Design the surface that a welder's boot rests on. It has to locate the heel, grip an oily sole and shed sparks.

It sits on a steel frame that rocks about an axle. From that axle, with y to the toe and z square to the tread, the frame offers a flat face at z 33, 86 mm wide, from y -116 to 89. Screws of 2.9 × 9.5 mm come up through its 1.5 mm sheet at x ±24, y -80, 10 and 70. Some things stand above that face: a lip across its heel end, at y -118 to -120, up to z 40; a screw's end at x 33, y -94, up to z 38, in a nut 6.3 mm across; two nuts 8 mm across at x 0, y 32 and 52, whose screws reach z 36; and two rubber stems 8.4 mm across at x ±32, y -108, up to z 36. The cover should hide the frame's upper edges.

A carrying hoop moves round it. Its legs are at x ±60, but below z 17 its ears come in to x ±50 near the axle. Folded forward, its crossbar passes 153 mm ahead of the axle.

Boots are up to 105 mm wide. Someone may stand on the cover with 1,000 N.

We build 3,000 pedals a year.

Lip, grip pattern and skirts in one piece point to a moulding, and the standing load to a strong grade: PA6-GF30, with 3 mm walls.

The tread lies at z 44, which leaves 8 mm between its underside and the frame. Four ribs along and seven across fill that height and stand on the steel, so the load passes down through them. They are 1.6 mm thick, about half the wall, to avoid sink marks on top.

The cover is about 293 mm long and, over its raised side panels, 103 mm wide. The flat of the tread is 91 mm wide, so the widest boot overhangs it by 7 mm a side and still passes between the hoop's legs. A heel lip rises 12 mm above it, and sixteen wavy ribs, 1.2 mm high, grip the sole. The skirts hang over the frame, but their rim stays near z 22 by the axle to clear the hoop's ears.

Six 6 mm bosses with 2.3 mm pilot holes take the screws from below, so no heads show. Sides draft 1.5 degrees or more, and the mould parts along the wavy rim without slides.

CAD program (CadQuery, mm):

```python
"""Tread cover."""

import cadquery as cq
from math import cos, pi, radians, tan

WEB_Z = 33
TREAD_Z, TREAD_HALF, TREAD_WALL, TREAD_CHAMFER, DRAFT = 44, 48, 3, 2.5, 1.5  # no moulded grain
TOE_CENTRE, TOE_R, TOE_LEAN, TOE_ROUND, TOE_Z = 19, 108.5, 14, 25, -35.5
HEEL_CENTRE, HEEL_R, HEEL_Z, LIP_Z, LIP_T, LIP_BEVEL = -37, 109, 34.5, 56, 4.5, 2
SHOULDER_X, SHOULDER_DROP, SHOULDER_R = 39, 6, 8
COVER_EDGE = [(-136.5, HEEL_Z), (-133, 22.5, 11), (34, 22, 110), (91.5, TOE_Z, 70)]
SIDE_PANEL, SIDE_RISE, SIDE_FADE = [(-120, 40), (108, 33, 26), (137, -45), (-120, -45)], 0.6, 0.3
WAVES, WAVE_FIRST, WAVE_PITCH, WAVE_W, WAVE_H = 16, -124.5, 15.2, 5.5, 1.2
WAVE_LENGTH, WAVE_SWING, WAVE_CREST = 40, 4, -2
SOLE = [(0, -127), (21, -118), (30, -97), (31, -65), (33, -35), (39, -4), (41, 28), (38, 58), (28, 85), (16, 100), (-5, 107.5),
        (-25, 98), (-36, 73), (-41, 38), (-38, 6), (-28, -25), (-23, -47), (-27.5, -69), (-30.5, -92), (-22, -117)]
RIBS_X, RIBS_Y, RIB_T = (-24, -8, 8, 24), (-114, -80, -50, -20, 10, 40, 70), 1.6
COVER_SCREWS = [(x, RIBS_Y[n]) for x in RIBS_X[::3] for n in (1, 4, 6)]
BOSS_D, PILOT_D, PILOT_DEPTH, ROOT_R = 6, 2.3, 8.7, 0.6  # for 2.9 tapping screws
FAR = 200  # beyond any piece


def slope(angle):
    return tan(radians(angle))


def both_sides(corners):
    """Corners on the +x side, followed by their mirror images."""
    return [*corners, *[(-x, *rest) for x, *rest in reversed(corners)]]


def outline(corners):
    """A sketch from corners (x, y), or (x, y, radius) where they are rounded."""
    points = [corner[:2] for corner in corners]
    sketch = cq.Sketch().polygon([*points, points[0]])
    for x, y, radius in (corner for corner in corners if len(corner) == 3):
        sketch = sketch.vertices(cq.selectors.NearestToPointSelector((x, y, 0))).fillet(radius).reset()
    return sketch


def cover_side(z, inset=0):
    return TREAD_HALF - inset + (TREAD_Z - TREAD_CHAMFER - z) * slope(DRAFT), z


def cover_form(inset=0):
    """The tread cover as a solid block, with round toe and heel, drafted sides and bevelled edges; inset gives what lies so far inside."""
    top, low = TREAD_Z - inset, TOE_Z - 5
    toe = [TOE_R - inset / cos(radians(TOE_LEAN)) + (TREAD_Z - z) * slope(TOE_LEAN) for z in (low, top)]
    sides = (
        cq.Workplane("XZ", origin=(0, FAR, 0))
        .placeSketch(outline(both_sides([cover_side(z, inset) for z in (TOE_Z - 2, LIP_Z)])))
        .extrude(2 * FAR)
    )
    form = (
        cq.Workplane("XZ", origin=(0, TOE_CENTRE, 0))
        .placeSketch(outline([(0, low), (toe[0], low), (toe[1], top, TOE_ROUND - inset), (0, top)]))
        .revolve(360, (0, 0, 0), (0, 1, 0))
        .union(cq.Solid.makeCone(HEEL_R - inset + (top - low) * slope(DRAFT), HEEL_R - inset, top - low, cq.Vector(0, HEEL_CENTRE, low)))
        .intersect(sides)
    )
    # top and toe edges of both sides
    return (
        form.faces("<X or >X")
        .edges()
        .filter(lambda e: e.Center().y > HEEL_CENTRE and e.Center().z > TOE_Z)
        .chamfer(TREAD_CHAMFER - inset / 2)
    )


def under_cover():
    """All that lies under the cover's wavy rim, and between its skirts under the heel wall."""
    skirts = (
        cq.Workplane("XZ", origin=(0, -FAR, 0))
        .placeSketch(outline(both_sides([cover_side(0, TREAD_WALL), cover_side(HEEL_Z, TREAD_WALL)])))
        .extrude(-FAR - RIBS_Y[0] + RIB_T)
    )
    return (
        cq.Workplane("YZ", origin=(-FAR, 0, 0))
        .placeSketch(outline([(-FAR, HEEL_Z), *COVER_EDGE, (FAR, TOE_Z), (FAR, -FAR), (-FAR, -FAR)]))
        .extrude(2 * FAR)
        .union(skirts)
    )


heel, ceiling = HEEL_R - (LIP_Z - TREAD_Z) * slope(DRAFT), TREAD_Z - TREAD_WALL
root, sunk = TREAD_Z - TREAD_CHAMFER, TREAD_Z - 2 * TREAD_CHAMFER

shoulders = (
    cq.Workplane("XZ")
    .placeSketch(outline(both_sides([cover_side(sunk), (*cover_side(LIP_Z - SHOULDER_DROP), SHOULDER_R), (SHOULDER_X, LIP_Z, SHOULDER_R)])))
    .extrude(FAR)
)
block = (
    cq.Workplane("XZ", origin=(0, HEEL_CENTRE, 0))  # heel lip
    .placeSketch(outline([(HEEL_R + (TREAD_Z - sunk) * slope(DRAFT), sunk), (heel, LIP_Z), (HEEL_R - LIP_T, LIP_Z, 0.5), (heel - LIP_T, sunk)]))
    .revolve(180, (0, 0, 0), (0, -1, 0))
    .intersect(shoulders)
    .union(cover_form())
)
block = block.faces("%CONE").faces("<Y").edges().filter(lambda e: e.Center().z > TOE_Z).chamfer(LIP_BEVEL)

rib = outline(both_sides([(RIB_T / 2, WEB_Z), (RIB_T / 2 + 0.1, ceiling + 1)]))
long_ribs = (
    cq.Workplane("XZ", origin=(0, RIBS_Y[0], 0))
    .placeSketch(*[rib.moved(cq.Location((x, 0, 0))) for x in RIBS_X])
    .extrude(-2 * FAR)
)
cross_ribs = (
    cq.Workplane("YZ", origin=(-TREAD_HALF, 0, 0))
    .placeSketch(*[rib.moved(cq.Location((y, 0, 0))) for y in RIBS_Y])
    .extrude(2 * TREAD_HALF)
)
room = cover_form(TREAD_WALL).cut(long_ribs).cut(cross_ribs)  # the hollow, less the ribs and bosses that stand on the frame
for x, y in COVER_SCREWS:
    foot = cq.Vector(x, y, WEB_Z)
    room = room.cut(cq.Solid.makeCone(BOSS_D / 2, BOSS_D / 2 + 0.15, ceiling + 1 - WEB_Z, foot))
    room = room.union(cq.Solid.makeCone(PILOT_D / 2 + 0.08, PILOT_D / 2, PILOT_DEPTH, foot))
bays = cq.selectors.BoxSelector((RIBS_X[0], RIBS_Y[0], ceiling - 0.01), (RIBS_X[-1], RIBS_Y[-1], ceiling + 0.01))
room = room.faces(bays).edges().fillet(ROOT_R)

panel = (  # raised side panel, which fades out toward the heel
    cq.Workplane("YZ", origin=(TREAD_HALF, 0, root))
    .transformed(rotate=(-DRAFT, 0, 0))
    .transformed(rotate=(0, -SIDE_FADE, 0))
    .placeSketch(*[
        outline([(y + grow, z + grow - root, *[r + grow for r in radius]) for y, z, *radius in SIDE_PANEL]).moved(cq.Location((0, 0, rise)))
        for rise, grow in ((SIDE_RISE, -0.5), (-1.3, 1))
    ])
    .loft(ruled=True)
)

# grip ribs
grip_z, grip_h = TREAD_Z - 0.5, WAVE_H + 0.5
rear, front = [[(WAVE_CREST + n * WAVE_LENGTH / 4, WAVE_SWING * cos(n * pi / 2) + side * WAVE_W / 2) for n in range(-5, 6)] for side in (-1, 1)]
wave = cq.Workplane(origin=(0, 0, grip_z)).moveTo(*rear[0])
for n in range(0, 10, 2):
    wave = wave.threePointArc(rear[n + 1], rear[n + 2])
wave = wave.lineTo(*front[-1])
for n in range(10, 0, -2):
    wave = wave.threePointArc(front[n - 1], front[n - 2])
wave = wave.close().extrude(grip_h)

grip = (  # the first is filled in to the sole's heel
    cq.Workplane(origin=(WAVE_CREST, WAVE_FIRST - 0.5, grip_z))
    .rect(WAVE_LENGTH / 2, WAVE_W)
    .extrude(grip_h)
)
for i in range(WAVES):
    grip = grip.union(wave.translate((0, WAVE_FIRST + i * WAVE_PITCH, 0)))
sole = cq.Workplane(origin=(0, 0, grip_z)).spline(SOLE, periodic=True, makeWire=True).extrude(grip_h)
grip = grip.intersect(sole)

cover = (
    block.union(panel)
    .union(panel.mirror("YZ"))
    .union(grip)
    .cut(room)
    .cut(under_cover())
)

result = cover
```
